Floor of a driverless carrier for 500 kg. Millimetres from its centre, x rearward, y right; 120 a year.
- Top face 50 above ground; keep 30 free below.
- Stay within 5 mm rims, outside y=±283, corners R76, ends bowed at R650 about (∓142,0) and cut flat at x=±504. For |y|<78, covers begin at x=±500.8.
- Welded walls, 6 thick: inner faces y=±112 (40 mm tabs at x=0,±200) and x=±278 (tabs at y=±70).
- M8: x=173,237 with y=±170.5,±251.5; x=−314.5,−395.5 with y=±32; x=±53 with y=−18,42; (±380,±95).
- M6: (155,±226), (255,±196), (−355,±80).
- M5: (±305,±268), (±437,±250), (±484,±105), (±442,0), (±482,0), (−264,±98), (−96,±98), (−42,−85), (22,−85), (−140,−99), (−140,9), (−140,45), (−76,45), (−268,228), (−204,228); x=−248,−184 with y=−30,−80; x=−222,−158 with y=30,75.
- M4: x=308,362 with y=±27, round a Ø56 opening for the loudspeaker on top.
- Passing through: Ø200×40 wheels at (0,±254), axles 50 up, and beside them, from |y|=204, gearboxes and rocker rings up to Ø132 on the same axles; casters sweeping R60.8 at (±355,±196); Ø32 nut, centre; Ø32 washers at (±255.5,±140.5); 37 mm wide undersides of motors, x=−203…−122, y=±172.
- Battery, 196×210, stands at (172,0).
- Three pivots each pull up by at most 4.3 kN, on four M8.
- Doublers, 10 thick, are welded underneath at the two rear pivots: x=140…305, |y|=92…210.

Nearly everything bolts down here, and there is little room for nuts underneath. I choose 10 mm S235 plate, laser cut, then drilled and tapped: an M8 screw gets 10 mm of thread in the plate itself. Each rear pivot pulls 93 mm outboard of its side wall and bends the plate with up to 400 N m, so there it relies on the doublers. Powder coating follows welding.

The outline runs 8 mm inside the skin, so it clears the 5 mm rims. In the middle of each end a nose reaches x = 500.3, just behind the cover, so that a knock lands on steel.

The wall slots are 7.2 mm wide for 6 mm tabs. The inner edge locates the tab, and the gap of about 1 mm outside it takes the plug weld.

Openings follow what moves. The caster wells are 136 across, 7 mm clear of the sweep. The guide wells are 34, so the 32 mm washers pass. The wheel notches are 190 long, where the wheel's chord at the top face is 173. The motors get wells 102 × 46. A 130 mm square window under the battery saves 1.3 kg and still leaves the pack a ledge of 33 mm or more all round.

The model, in CadQuery:

```python
"""Base plate. z = 0 is the ground, 50 below its top face."""

import cadquery as cq

SIDES = (-1, 1)
CORNERS = [(i, j) for i in SIDES for j in SIDES]


def four(x, y):
    return [(i * x, j * y) for i, j in CORNERS]


HALF_L = 504
HALF_W = 283
BOW_R = 650
BOW_APEX = 508
CORNER_R = 76
NOSE_BLEND_R = 60
PAD_HALF_W = 90
SCANNER_X = 462
RIM_SCREWS = [(305, 268), (437, 250), (484, 105)]
POST_AT = (380, 95)
BASE_Z, BASE_T, BASE_INSET = 50, 10, 8
WEB_T = 6
WEB_Y = 112
WEB_X = 278
TAB_L = 40
TAB_PLAY = 0.3
TAB_SLOT_W = 7.2
WEB_TABS = (-200, 0, 200)
BULKHEAD_TABS = (-70, 70)
BASE_NOSE = (500.3, 60)  # backs the fascia, so that a knock reaches the chassis before the scanner
WHEEL_NOTCH = (95, 200)
CASTER_WELL_D, JACK_HOLE_D, GUIDE_WELL_D = 136, 38, 34
SERVO_WELL_X, SERVO_WELL = -156, (102, 46, 10)  # the motors dip into these when the buffers give
ROCKER_Y = 226
ROCKER_T = 12
PIVOT_X = 205
SEAT_OFFSET = 40.5
SEAT_SCREW_X = 32
CASTER_X = 355
CASTER_Y = 196
PIVOT_Y = (ROCKER_Y + CASTER_Y) / 2  # the boss carries the rocker beside the wheel and, inboard of it, an arm in line with the caster
BUFFER_ARM = 50
BEAM_BUFFER_Y = 80
BEVEL_DROP = 48
REDUCER_Y = ROCKER_Y - ROCKER_T / 2
FOOT_SCREWS = [(i * 53, y) for i in SIDES for y in (-18, 42)]
GUIDE_BLOCK = 45
GUIDE_X = WEB_X - GUIDE_BLOCK / 2
GUIDE_Y = WEB_Y + WEB_T + GUIDE_BLOCK / 2
BATTERY_X = 172
FUSE_AT, MAIN_AT, CHARGER_AT, PRECHARGE_AT, FLOOR_SCREW_X = (-10, -85), (-216, -30), (-216, -80), (-190, 30), 32
DIODE_AT, CHOPPER_AT, DUMP_AT = (-108, 45), (-190, 75), (-236, 228)
BUSBAR_AT = (-140, -45)
BUSBAR_SCREW_Y = 54
SPEAKER_AT, SPEAKER_D, SPEAKER_SCREWS = (335, 0), 56, four(27, 27)
SCANNER_FOOT_SCREWS = [(SCANNER_X + k * 20, 0) for k in SIDES]
TRAY_X = -180
TRAY_POSTS = [(TRAY_X + x, y) for x, y in four(84, 98)]


def blocks(points, width, height):
    """Rectangular blocks as thick as the plate."""
    return cq.Workplane("XY", origin=(0, 0, BASE_Z)).pushPoints(points).rect(width, height).extrude(-BASE_T)


def windows(points, width, height, radius):
    return blocks(points, width, height).edges("|Z").fillet(radius)


def plan(inset):
    """One end of the body, from x = 0 to the nose."""
    return (
        cq.Workplane("XY", origin=(0, 0, BASE_Z))
        .moveTo(BOW_APEX - BOW_R, 0)
        .circle(BOW_R - inset)
        .extrude(-BASE_T)
        .intersect(blocks([((HALF_L - inset) / 2, 0)], HALF_L - inset, 2 * (HALF_W - inset)))
        .edges("|Z")
        .filter(lambda e: e.Center().x > 1 and abs(e.Center().y) > 2 * PAD_HALF_W)
        .fillet(CORNER_R - inset)
        .edges("|Z")
        .filter(lambda e: e.Center().x > 1 and abs(e.Center().y) < PAD_HALF_W)
        .fillet(NOSE_BLEND_R - inset)
    )


SEAT_CENTRES = [(PIVOT_X, j * (PIVOT_Y + k * SEAT_OFFSET)) for j in SIDES for k in SIDES]
BEAM_SEAT_CENTRES = [(-CASTER_X + k * SEAT_OFFSET, 0) for k in SIDES]
SEAT_SCREWS = [(x + k * SEAT_SCREW_X, y) for x, y in SEAT_CENTRES for k in SIDES] + [(x, k * SEAT_SCREW_X) for x, _ in BEAM_SEAT_CENTRES for k in SIDES]
BUFFERS = [p for j in SIDES for p in ((PIVOT_X - BUFFER_ARM, j * ROCKER_Y), (PIVOT_X + BUFFER_ARM, j * CASTER_Y), (-CASTER_X, j * BEAM_BUFFER_Y))]
ALL_RIM_SCREWS = [(i * x, j * y) for i, j in CORNERS for x, y in RIM_SCREWS]
ALL_SCANNER_FOOT_SCREWS = [(i * x, y) for i in SIDES for x, y in SCANNER_FOOT_SCREWS]
FLOOR_SCREWS = [(x + k * FLOOR_SCREW_X, y) for x, y in (FUSE_AT, MAIN_AT, CHARGER_AT, PRECHARGE_AT, DIODE_AT, CHOPPER_AT, DUMP_AT) for k in SIDES] + [(BUSBAR_AT[0], BUSBAR_AT[1] + k * BUSBAR_SCREW_Y) for k in SIDES]
ALL_SPEAKER_SCREWS = [(SPEAKER_AT[0] + x, SPEAKER_AT[1] + y) for x, y in SPEAKER_SCREWS]
BASE_THREADS = {8: SEAT_SCREWS + FOOT_SCREWS + four(*POST_AT), 6: BUFFERS, 4: ALL_SPEAKER_SCREWS,
                5: ALL_RIM_SCREWS + ALL_SCANNER_FOOT_SCREWS + FLOOR_SCREWS + TRAY_POSTS}

end = plan(BASE_INSET)
middle = (TAB_SLOT_W - TAB_PLAY) / 2  # a slot's inner edge locates the tab; the rest takes the plug weld
base = (
    cq.Workplane("XY", origin=(0, 0, BASE_Z))
    .rect(2 * BASE_NOSE[0], 2 * BASE_NOSE[1])
    .extrude(-BASE_T)
    .edges("|Z")
    .fillet(3)
    .union(end.union(end.mirror("YZ")))
    .cut(windows([(0, j * HALF_W) for j in SIDES], 2 * WHEEL_NOTCH[0], 2 * (HALF_W - WHEEL_NOTCH[1]), 10))
    .pushPoints(four(CASTER_X, CASTER_Y))
    .hole(CASTER_WELL_D)
    .cut(windows([(SERVO_WELL_X, j * (REDUCER_Y - BEVEL_DROP)) for j in SIDES], *SERVO_WELL))
    .pushPoints([(0, 0)])
    .hole(JACK_HOLE_D)
    .pushPoints(four(GUIDE_X, GUIDE_Y))
    .hole(GUIDE_WELL_D)
    .pushPoints([SPEAKER_AT])
    .hole(SPEAKER_D)
    .cut(windows([(BATTERY_X, 0)], 130, 130, 20))
    .cut(blocks([(x, j * (WEB_Y + middle)) for x in WEB_TABS for j in SIDES], TAB_L + TAB_PLAY, TAB_SLOT_W))
    .cut(blocks([(i * (WEB_X + middle), y) for y in BULKHEAD_TABS for i in SIDES], TAB_SLOT_W, TAB_L + TAB_PLAY))
)
for m, points in BASE_THREADS.items():
    base = base.pushPoints(points).hole(m)

result = base
```
